Design the foot of a tall, narrow operator's console.

Datum: floor, and the line where the console's face begins, 85 up. Depths run back from it.
- The face is 512 wide and leans back 5 degrees. A rim of 2 mm sheet stands square to it, from 2 to 55 behind its front, and begins 6 up the face; each side of the rim needs a seat.
- A separate toe, rounded to 50, fills the front between the sides, from 85 deep forward.
- The rear is at 332.
- Inside lies a steel plate 236 x 490 x 25, centred 168 deep, with M8 threads at ±150 across. Floor anchors M8 pass at 105 and 265 deep, ±224 across.
- Underside at 10, on rubber feet.
- Cables leave at the rear, 180 from the centre to the operator's right, 55 up. An earth bolt M6 is needed there too.

Someone may lean on the shelf at 1100 with 150 N. 150 a year.

A shallow tray suits this: a floor for the steel plate, a rear wall and two sides, all from one blank of 2 mm DC01. The floor stops 85 mm behind the face, where the toe takes over. The sides run on to the front, and their lower front corners are rounded to the toe's 50 mm.

The console leans and the tray is level, so a rim set on a straight edge would touch at one point only. Each side therefore rises into a seat 53 long, cut square to the leaning face. The rim stands on it along its whole depth and is welded there. 150 N at shelf height makes about 76 N m a side, or 81 MPa in a 2 mm seam, without counting the toe.

The floor has two 9 mm holes for the plate's screws and four for the anchors, which clamp plate and floor together. The rear wall has a 60 x 36 cable port and a hole for the earth bolt, on bare metal.

CAD program (CadQuery, mm):

```python
"""Console plinth. Each side rises to a seat, square to the leaning face, on which the rim stands."""

import math
import cadquery as cq

LEFT = (-1, 0, 0)
BACK = (0, 1, 0)
CLEARANCE = {3: 3.4, 4: 4.5, 5: 5.5, 6: 6.6, 8: 9, 12: 13.5}
ANCHOR = 8

SHEET = 2
SMALL_PORT, PORT_CORNER = (60, 36), 15  # cable holes with grommets
CONSOLE_HALF = 256
CONSOLE_DEEP = 332
CONSOLE_FOOT = 10
PLINTH_TOP = 85
CONSOLE_LEAN = 5
RIM = 55
TOE_RADIUS = 50
TOE = 85
RIM_SEAT = 6  # along the leaning face: where the rim is welded to the plinth's sides
CONSOLE_ENTRY = (180, 55)
BASE_X = -168
BASE_SCREW, BASE_SCREW_PITCH = 8, 300
PLINTH_BOND, PLINTH_BOND_AT = 6, (100, 62)  # earth bolt on bare metal
CONSOLE_ANCHORS = [(x, y) for x in (-265, -105) for y in (-224, 224)]

BEND = 2 * SHEET  # outer radius of the bends
GAP = 0.2  # at the open corners
HEIGHT = PLINTH_TOP - CONSOLE_FOOT
BEND_TOP = CONSOLE_FOOT + BEND


def angle(plane, start, reach, length):
    """Floor from start to reach, bent up into a wall."""
    return (
        cq.Workplane(plane)
        .moveTo(start, 0)
        .lineTo(reach - BEND, 0)
        .tangentArcPoint((reach, BEND), relative=False)
        .lineTo(reach, HEIGHT)
        .lineTo(reach - SHEET, HEIGHT)
        .lineTo(reach - SHEET, BEND)
        .tangentArcPoint((reach - BEND, SHEET), relative=False)
        .lineTo(start, SHEET)
        .close()
        .extrude(length)
    )


# floor and rear wall
rear = angle(
    cq.Plane(origin=(0, BEND - CONSOLE_HALF, CONSOLE_FOOT), xDir=LEFT, normal=BACK),
    TOE, CONSOLE_DEEP, 2 * (CONSOLE_HALF - BEND),
)
rear_plate = cq.Workplane("XY", origin=(-CONSOLE_DEEP + SHEET / 2, 0, BEND_TOP)).box(
    SHEET, 2 * (CONSOLE_HALF - SHEET - GAP), PLINTH_TOP - BEND_TOP, centered=(True, True, False)
)

# sides, with a rounded toe
toe_z = CONSOLE_FOOT + TOE_RADIUS
toe_x = -TOE_RADIUS + math.sqrt(TOE_RADIUS**2 - (toe_z - BEND_TOP) ** 2)
toe_mid = TOE_RADIUS * math.sqrt(0.5)
side_plate = (
    cq.Workplane("XZ", origin=(0, CONSOLE_HALF, 0))
    .moveTo(-CONSOLE_DEEP + SHEET + GAP, BEND_TOP)
    .lineTo(toe_x, BEND_TOP)
    .threePointArc((toe_mid - TOE_RADIUS, toe_z - toe_mid), (0, toe_z))
    .lineTo(0, PLINTH_TOP)
    .lineTo(-CONSOLE_DEEP + SHEET + GAP, PLINTH_TOP)
    .close()
    .extrude(SHEET)
)
sides = (
    angle(
        cq.Plane(origin=(BEND - CONSOLE_DEEP, 0, CONSOLE_FOOT), xDir=BACK, normal=(1, 0, 0)),
        0, CONSOLE_HALF, CONSOLE_DEEP - BEND - TOE,
    )
    .union(side_plate)
    .mirror("XZ", union=True)
)

# The leaning face: x across it, y up along it, z toward the operator.
lean = math.radians(CONSOLE_LEAN)
face_place = cq.Plane(origin=(0, 0, PLINTH_TOP), xDir=BACK, normal=(math.cos(lean), 0, math.sin(lean)))
seats = (
    cq.Workplane(face_place)
    .workplane(offset=-RIM)
    .pushPoints([(s * (CONSOLE_HALF - SHEET / 2), 0) for s in (1, -1)])
    .rect(SHEET, 2 * RIM_SEAT)
    .extrude(RIM - SHEET)
)

# holes in the floor and the rear wall
floor_holes = cq.Workplane("XY", origin=(0, 0, CONSOLE_FOOT))
base_holes = (
    floor_holes.pushPoints([(BASE_X, s * BASE_SCREW_PITCH / 2) for s in (1, -1)])
    .circle(CLEARANCE[BASE_SCREW] / 2)
    .extrude(2 * SHEET, both=True)
)
anchor_holes = (
    floor_holes.pushPoints(CONSOLE_ANCHORS)
    .circle(CLEARANCE[ANCHOR] / 2)
    .extrude(2 * SHEET, both=True)
)
bond_hole = (
    cq.Workplane("YZ", origin=(-CONSOLE_DEEP, *PLINTH_BOND_AT))
    .circle(CLEARANCE[PLINTH_BOND] / 2)
    .extrude(2 * SHEET, both=True)
)
port = (
    cq.Workplane("YZ", origin=(-CONSOLE_DEEP, *CONSOLE_ENTRY))
    .rect(*SMALL_PORT)
    .extrude(2 * SHEET, both=True)
    .edges("|X")
    .fillet(PORT_CORNER)
)

result = (
    rear.union(rear_plate)
    .union(sides)
    .union(seats)
    .cut(base_holes)
    .cut(anchor_holes)
    .cut(bond_hole)
    .cut(port)
)
```
